Two carriages run inside a long trough under wafers. The trough needs a top that leaves a slot at each side for the carriages' necks.

Datum: x from the trough's front end, y from its centre line, z from the end plates' top flats.

- The end plates stand at x 1 to 11 and x 449 to 465. Their tops are flat to y ±50, then slope down at about 33°.
- M3 threads in the flats: x 6 and 457, y ±31.
- The necks fill y 56.5 to 66.5 on both sides and travel 250 mm.
- The side covers' upper edges are at y ±67.5.
- Moving parts pass below at z −7, and above at z 5 from y 44 outward.
- Particles from the screws and rails should be kept from the wafers as far as the slots allow.
- It must come off for service with the carriages in place. 200 a year.

The lid has to span 438 mm between its end plates with little height above or below it. A flat 1 mm sheet would be floppy, so its long edges are folded down.

It is laser cut and bent from 1 mm stainless 304, left unpainted. The flat top is 98 mm wide. Each lip is 7.5 mm wide and slopes down at 35°, reaching y 55.1. That leaves 1.4 mm to the passing necks and narrows each slot to about 12 mm. The lips stiffen the sheet and hang into the slots, about 4 mm deep at their edges, above the parts that pass at z −7.

The lips stop 0.5 mm short of each end plate. Only the flat part runs on over the plates, where four M3 screws hold it. With them out, the lid lifts 3 mm and slides out forward, under the parts that pass overhead.

The part in build123d (millimetres):

```python
"""Slide lid. Its lips hang into the two slots through which the carriages rise.
Here the trough's front end lies at x = -235, and the end plates' top flats at z = 284."""

import math
from build123d import *

X, Y, Z = Vector(1, 0, 0), Vector(0, 1, 0), Vector(0, 0, 1)
HERE = Location()
CUT = Mode.SUBTRACT
BOTH = (1, -1)  # far side, near side
SHEET = 1
BEND = 1
SLIDE_FRONT = -235
LID_TOP = 285
LID_LOW = LID_TOP - SHEET
LID_HALF = 49
LID_LIP = 7.5
LID_SLOPE = 35
FRONT_X = (SLIDE_FRONT + SHEET, SLIDE_FRONT + SHEET + 10)
FRONT_MID = sum(FRONT_X) / 2
DRIVE_X = (214, 230)
METRIC = {2: (0.4, 1.6, 2.4, 4.5, 3.8, 1.5), 3: (0.5, 2.5, 3.4, 6, 5.5, 2.5), 4: (0.7, 3.3, 4.5, 7.5, 7, 3),
          5: (0.8, 4.2, 5.5, 9.5, 8.5, 4), 6: (1, 5, 6.6, 11, 10, 5)}
BUTTON = "ISO7380"


def facing(point, way, across=None):
    """A place at the point, with its z along way and its x along across."""
    return Plane(point, x_dir=across, z_dir=way).location


def copies(name, count):
    return [f"{name}-{k + 1}" for k in range(count)]


class Screws:
    """Equal screws whose heads face way and bear at the seats; they pass through grip. The set repeats in each frame."""

    def __init__(self, name, kind, d, length, way, grip, seats, frames=(HERE,)):
        self.name, self.kind, self.d, self.length, self.grip = name, kind, d, length, grip
        self.own = [facing(seat, way) for seat in seats]
        self.places = [frame * place for frame in frames for place in self.own]
        self.copies = copies(name, len(self.places))
        self.size = f"{kind} M{d}x{length}"


LID_SCREWS = Screws("Lid screw", BUTTON, 3, 6, Z, SHEET, [(x, s * 31, LID_TOP) for x in (FRONT_MID, sum(DRIVE_X) / 2) for s in BOTH])


def outline(points):
    """A sketch through the points; a third number rounds that corner."""
    with BuildSketch() as sketch:
        Polygon(*[p[:2] for p in points], align=None)
        for x, y, radius in (p for p in points if len(p) > 2 and p[2]):
            fillet(sketch.vertices().sort_by_distance((x, y, 0))[0], radius)
    return sketch.sketch


def oblong(us, vs, radius=0):
    (u0, u1), (v0, v1) = sorted(us), sorted(vs)
    return [(u0, v0, radius), (u1, v0, radius), (u1, v1, radius), (u0, v1, radius)]


def prism(axis, span, section, mode=Mode.ADD):
    """Extrudes a sketch or list of corners over the span of an axis. It is drawn in (y, z) for X, (x, z) for Y, (x, y) for Z."""
    low, high = sorted(span)
    plane = Plane.YZ.offset(low) if axis == X else Plane.XZ.offset(-low) if axis == Y else Plane.XY.offset(low)
    extrude(plane * (outline(section) if isinstance(section, list) else section), high - low, dir=axis, mode=mode)


def holes(places, d, top, bottom):
    with Locations(*[place * Pos(0, 0, (top + bottom) / 2) for place in places]):
        Cylinder(d / 2, abs(top - bottom), mode=CUT)


def clearance(screws, places=None, sunk=0):
    """Clearance holes; sunk counterbores them."""
    places = screws.places if places is None else places
    holes(places, METRIC[screws.d][2], 0, -screws.grip)
    if sunk:
        holes(places, METRIC[screws.d][3], sunk, 0)


def bent(points, thick=SHEET):
    """Corners of a bent section: the points run along one face, and the metal lies to their left."""
    ways = [(Vector(b) - Vector(a)).normalized() for a, b in zip(points, points[1:])]
    face, back = [], []
    for point, a, b in zip(points, [ways[0], *ways], [*ways, ways[-1]]):
        left = Z.cross(a + b) / (1 + a.dot(b))
        turn = a.cross(b).Z
        radii = (0, 0) if abs(turn) < 1e-6 else (BEND + thick, BEND) if turn > 0 else (BEND, BEND + thick)
        face.append((*point, radii[0]))
        back.append((point[0] + thick * left.X, point[1] + thick * left.Y, radii[1]))
    return face + back[::-1]


out, down = LID_HALF + LID_LIP * math.cos(math.radians(LID_SLOPE)), LID_TOP - LID_LIP * math.sin(math.radians(LID_SLOPE))
with BuildPart() as lid:
    prism(X, (FRONT_X[1] + 0.5, DRIVE_X[0] - 0.5), bent([(out, down), (LID_HALF, LID_TOP), (-LID_HALF, LID_TOP), (-out, down)]))
    prism(Z, (LID_LOW, LID_TOP), oblong((SLIDE_FRONT, DRIVE_X[1]), (1.5 - LID_HALF, LID_HALF - 1.5), 1.5))
    clearance(LID_SCREWS)

result = lid.part
```
